A bag gripper holds the sack from below on two forks. From above, an air cylinder presses it down so that it can't slide in a fast swing. We need the face that touches the sack.

It mounts under a block 76.2 mm along the sack and 150 across, with M8 screws that come from below at ±24 mm along and ±28 across from the block's centre. The cylinder pushes with 1,178 N at most and has a 150 mm stroke. The forks' arms stand 426 mm apart across the sack. Along it the forks are 506 mm long, and the pad should cover most of that. Sacks are paper or woven plastic, up to 380 mm wide, and must not be cut. Keep the weight down, since it counts against the payload. Dusty hall; 600 a year.

Spreading 1,178 N gently asks for area, not thickness. A flat plate of 420 × 220 mm presses with 13 kPa and leaves about 100 mm to the fork's arm on each side. The corners have a 30 mm radius so that they don't dig into the sack. The lower edge could cut paper if it stayed square, as the laser leaves it, so it is milled to a 2 mm radius all round before the plate is anodised.

It is laser-cut from 4.76 mm 6061-T6, which is light and can be anodised against wear. The plate overhangs its block by 172 mm at each end. There the load makes 41 N m across 220 mm of plate: 50 MPa, with the ends bending up about 2 mm. That is harmless on a sack.

Four 9 mm holes take the screws. The plate is too thin to sink cylindrical heads, which would stand 8 mm proud near the middle. The filling gives way there, but a paper skin can tear on them. So the holes are countersunk from below, at 90° to 18 mm, for countersunk M8 × 35 screws. That takes 4.5 of the 4.76 mm, and the heads lie flush.

The model, in OpenSCAD:

```openscad
// Press pad.

$fn = 96;

CLEARANCE = 9;  // M8
PRESS_PAD = [420, 220];
PRESS_PAD_THICK = 4.76;
PAD_SCREWS = [for (x = [-24, 24], y = [-28, 28]) [x, y]];

corner = 30;
countersink = 18;  // from below, so that countersunk heads lie flush
edge = 2;  // radius of the lower rim, which presses on the sack
eps = 0.01;

// One rounded corner of the pad, with the lower rim's radius
module corner_post() {
    rotate_extrude()
        polygon(concat(
            [[0, 0]],
            [for (a = [-90 : 7.5 : 0])
                [corner - edge + edge * cos(a), edge + edge * sin(a)]],
            [[corner, PRESS_PAD_THICK], [0, PRESS_PAD_THICK]]
        ));
}

module press_pad_blank() {
    hull()
        for (x = [-1, 1], y = [-1, 1])
            translate([x * (PRESS_PAD[0] / 2 - corner), y * (PRESS_PAD[1] / 2 - corner), 0])
                corner_post();
}

// Clearance hole with a 90 degree countersink in the lower face
module screw_hole() {
    translate([0, 0, -1])
        cylinder(d = CLEARANCE, h = PRESS_PAD_THICK + 2);
    translate([0, 0, -eps])
        cylinder(r1 = countersink / 2 + eps, r2 = 0, h = countersink / 2 + eps);
}

difference() {
    press_pad_blank();
    for (p = PAD_SCREWS)
        translate(p)
            screw_hole();
}
```
